- Carries a camera head round a fixed upright spindle, without end, at 30°/s.
- Datum: top of the fixed neck, heights upward. The spindle holds two ball bearings, 40 x 68 x 15, at 14 to 29 and 39 to 54 mm.
- A shaft seal 45 x 62 x 8 runs on the spindle's collar below 13 mm.
- The head's floor lies from 14 to 22 mm up. It has a 74 mm bore and four 5.5 mm holes on a radius of 42.5 mm.
- A plate that retains the upper bearing lies at 54 mm, with four M4 screws on a radius of 41 mm, 45° round from the floor's holes.
- The 13 kg head, jolted sideways at 3 g: 383 N, 136 mm up.
- Outdoors, IP55. Yearly need: 200.

The jolt tips the hub by 383 x (136 - 34) = 39 N m about the middle of the bearings. With their centres 25 mm apart, and the side force added, the upper takes about 1,750 N and the lower 1,370 N, so both seats must share one axis. I turn them as a single 68 mm bore.

The lower bearing lies at the level of the head's floor. A nose of 73.94 mm therefore passes through the floor's 74 mm bore and centres the head. It runs down to 2 mm above the neck and holds the seal in a 62 mm bore. The step between the bores lies under the lower bearing's outer ring and keeps the head from lifting off. The head's weight hangs on the plate over the upper bearing.

Above the floor the body widens to 98 mm. That makes a shoulder to bolt against and a 15 mm wall for the threads: M5 from below and M4 from above, each 10 mm deep. Aluminium 6061, turned from tube and tapped in a jig, keeps the head light. It is anodised.

The shaft seal closes only the gap to the spindle. Bolted down dry, the joint between shoulder and floor would miss IP55: a jet from below can drive water up the 0.03 mm gap round the nose, or through the screw holes, and under the shoulder. I therefore bed the whole shoulder in non-setting sealant, round the nose and all four holes, before it is bolted down. An O-ring round the nose would leave the screw holes open, and outside them only 3.75 mm of shoulder is left, too little for a sound groove. The screws draw metal to metal, so the hub keeps its height. Whenever the hub comes off, both faces are wiped clean and bedded afresh.

CAD program (CadQuery, mm):

```python
"""Pan hub."""

import cadquery as cq

PAN_BEARINGS, PAN_BEARING, PAN_HUB_D, PAN_NOSE_D = (14, 39), (40, 68, 15), 98, 74
PAN_FLOOR = 22
PAN_HUB_TOP = 54
PAN_SCREW_R = 42.5
PAN_DECK_SCREW_R = 41
PITCH = {2.5: 0.45, 3: 0.5, 4: 0.7, 5: 0.8, 6: 1, 8: 1.25}


def level(z, way=1):
    return cq.Workplane(cq.Plane((0, 0, z), (1, 0, 0), (0, 0, way)))


def tapped(body, plane, r, count, start, m, depth):
    """Blind threads, with the tap drill three pitches deeper."""
    return (
        body.copyWorkplane(plane)
        .polarArray(r, start, 360, count)
        .cboreHole(round(m - PITCH[m], 2), m, depth, depth + 3 * PITCH[m])
    )


# The shoulder at PAN_FLOOR is bedded in non-setting sealant, round the nose and all four screws
r, nose, seat = PAN_HUB_D / 2, PAN_NOSE_D / 2 - 0.03, PAN_BEARING[1] / 2
hub = (
    cq.Workplane("XZ")
    .polyline([
        (31.5, 2), (nose - 1, 2), (nose, 3), (nose, PAN_FLOOR), (r, PAN_FLOOR),
        (r, PAN_HUB_TOP - 0.5), (r - 0.5, PAN_HUB_TOP), (seat + 0.6, PAN_HUB_TOP), (seat, PAN_HUB_TOP - 0.6),
        (seat, PAN_BEARINGS[0]), (31, PAN_BEARINGS[0]), (31, 2.5),
    ])
    .close()
    .revolve(360, (0, 0, 0), (0, 1, 0))
)
hub = tapped(hub, level(PAN_FLOOR, -1), PAN_SCREW_R, 4, 0, 5, 10)
hub = tapped(hub, level(PAN_HUB_TOP), PAN_DECK_SCREW_R, 4, 45, 4, 10)

result = hub
```
